Two satellite receivers with built-in compasses need a place in the nose of a cargo drone, under a plastic lid that lets them see the sky. Each is a disc of 70 mm, 16 high, 45 g, taped down, with a 3 mm cable from below. Keep them well apart and out in front of the metal behind.

The shelf hangs on the front face of a 1 mm aluminium bulkhead. Take that face as y = 0, forward positive, with x from the mid plane and z from the floor. The bulkhead is solid from z = 860 to 950 within x = ±175, and may be drilled. Receivers should sit at about z = 870. Cables to the lid's latches run at x = ±200; stay inside ±190. Forward there is room to y = 130. Knocks reach 2 g. One per craft, 120 a year.

Compasses ask for a non-magnetic material, and 90 g of receivers ask for very little strength. A 1 mm sheet of 5052, laser-cut and bent once, is enough.

The shelf is 300 mm wide, inside the latch cables, and 105 mm deep. The receivers' centres are 210 mm apart and 56 mm ahead of the bulkhead, which leaves 21 mm between each disc and the bulkhead. Under each centre a 12 mm hole lets the cable and its plug come up.

A 25 mm upstand lies against the bulkhead's solid band, with three M4 screws 120 mm apart, 15 mm above the shelf. It points upward, since the bulkhead is solid only 10 mm below the shelf. The screws and their nuts must be of A4 stainless steel, not plain steel, as the outer two sit only 58 mm from the receivers' centres and would disturb the compasses. Between the receivers a 110 x 70 mm window takes out about 20 g; its corners are rounded to 12 mm.

The part in build123d (millimetres):

```python
"""Antenna shelf. The bulkhead's front face is at Y = -656 here, and forward is -Y."""

from build123d import *

POST_Y = 625
BEAM_W = 60
BEAM_FACE = POST_Y + BEAM_W / 2  # the bulkheads are screwed to it
CLEAR = {3: 3.4, 4: 4.5, 5: 5.5, 6: 6.6, 8: 9}
BULKHEAD_T = 1
SHELF_Z, SHELF_W, SHELF_L, SHELF_SCREWS, GNSS_X, GNSS_Y = 870, 300, 105, (-120, 0, 120), 105, -712
UP = Vector(0, 0, 1)


def holes(d, points, way, depth):
    add([Solid.make_cylinder(d / 2, depth, Plane(p, z_dir=way)) for p in points], mode=Mode.SUBTRACT)


def outline(points, radius=0.0):
    face = Face(Wire.make_polygon([(x, y, 0) for x, y in points]))
    face = face if face.normal_at().Z > 0 else -face
    return face.fillet_2d(radius, face.vertices()) if radius else face


def bent(points, t, radius=None):
    """The section of a sheet that lies left of a line through points. Its bends have an inside radius of t, unless one is given."""
    line, radius = [Vector(p) for p in points], radius or t
    left = [UP.cross(b - a).normalized() for a, b in zip(line, line[1:])]
    back = [p + (a + b) * (t / (1 + a.dot(b))) for p, a, b in zip(line, left[:1] + left, left + left[-1:])]
    face = outline([(p.X, p.Y) for p in line + back[::-1]])
    for p, q, a, b in zip(line[1:], back[1:], left, left[1:]):
        for corner, r in zip((p, q) if a.cross(b).Z > 0 else (q, p), (radius + t, radius)):
            face = face.fillet_2d(r, face.vertices().sort_by_distance(corner)[:1])
    return face


SHELF_BOLTS = [(x, SHELF_Z + 15) for x in SHELF_SCREWS]
SHELF_T, SHELF_WINDOW = 1, (110, 70)

with BuildPart() as shelf:
    with BuildSketch(Plane.YZ):
        back = -BEAM_FACE - BULKHEAD_T
        add(bent([(back - SHELF_L, SHELF_Z), (back, SHELF_Z), (back, SHELF_Z + 25)], SHELF_T))
    extrude(amount=SHELF_W / 2, both=True)
    holes(CLEAR[4], [(x, back, z) for x, z in SHELF_BOLTS], (0, -1, 0), SHELF_T)
    holes(12, [(s * GNSS_X, GNSS_Y, SHELF_Z) for s in (-1, 1)], UP, SHELF_T)
    with BuildSketch(Plane.XY.offset(SHELF_Z)), Locations((0, GNSS_Y)):
        RectangleRounded(*SHELF_WINDOW, 12)
    extrude(amount=SHELF_T, mode=Mode.SUBTRACT)

result = shelf.part
```
